A forearm prosthesis hangs from the upper arm on two straps, one on each side of the elbow. Each strap must swing freely through 130° as the arm bends, while its screw stays tight. Please design what goes between them.

Datum is the flat face of the plastic boss on the socket, 18 mm across. The strap lies on it: leather, 2 mm thick and 22 mm wide, with a hole of 8.3 mm. An M4 button-head screw, head 7.6 mm across, passes through the middle into a lock nut sunk in the boss.

The whole arm with a full cup weighs 1.3 kg, and one strap may carry all of it, 13 N. The place is next to the skin and gets sweaty. There are two in each prosthesis and we build ten, so twenty a year.

If the screw pressed on the leather, tightening it would stop the strap from turning. So it clamps a bush hard against the boss, and the strap turns round the bush.

The body is 8 mm across and 2.4 mm long. That leaves the 2 mm leather 0.4 mm of play between boss and flange. The flange, 16 × 1 mm, covers the leather by almost 4 mm all round the hole, so the strap can't slip over it. The bore is 4.2 mm for the M4 screw.

Under 13 N the leather bears on 8 × 2 mm with 0.8 MPa. Strength therefore decides little. Aluminium 6061 is easily turned, doesn't rust from sweat, and stays hard under the screw where a printed bush would creep. Twenty a year are turned from bar, each in one chucking. The free end has a 0.3 mm chamfer to enter the strap, and the corner under the flange a 0.2 mm radius. Left square, the two edges of the flange's rim would scuff the leather and could scratch skin, so both have a 0.3 mm chamfer too. The outer one is cut before the bush is parted off.

The model, in FreeCAD:

```python
"""Strap bush."""

import FreeCAD as App
import Part
from FreeCAD import Vector

EDGE = 0.3
BUSH_ROOT = 0.2  # radius in the corner under the flange
PIVOT_BUSH, PIVOT_FLANGE = (4.2, 8, 2.4), (16, 1)  # a strap turns freely on a flanged bush, which its screw clamps hard to the boss: bore, outside, length


def circles(shape):
    return [e for e in shape.Edges if isinstance(e.Curve, Part.Circle)]


def flanged_bush(bore, d, length, flange, thick):
    """Turned in one chucking. The origin is under its flange."""
    bush = Part.makeCylinder(flange / 2, thick)
    bush = bush.makeChamfer(EDGE, circles(bush))  # both edges of the rim, which meet leather and skin
    bush = bush.fuse(Part.makeCylinder(d / 2, length, Vector(0, 0, -length))).removeSplitter()
    bush = bush.makeChamfer(EDGE, [e for e in circles(bush) if abs(e.CenterOfMass.z + length) < 1e-4])
    root = [e for e in circles(bush) if abs(e.CenterOfMass.z) < 1e-4 and abs(e.Curve.Radius - d / 2) < 1e-4]
    bush = bush.makeFillet(BUSH_ROOT, root)
    return bush.cut(Part.makeCylinder(bore / 2, length + thick + 2, Vector(0, 0, -length - 1)))


result = flanged_bush(*PIVOT_BUSH, *PIVOT_FLANGE)
Part.show(result)
```
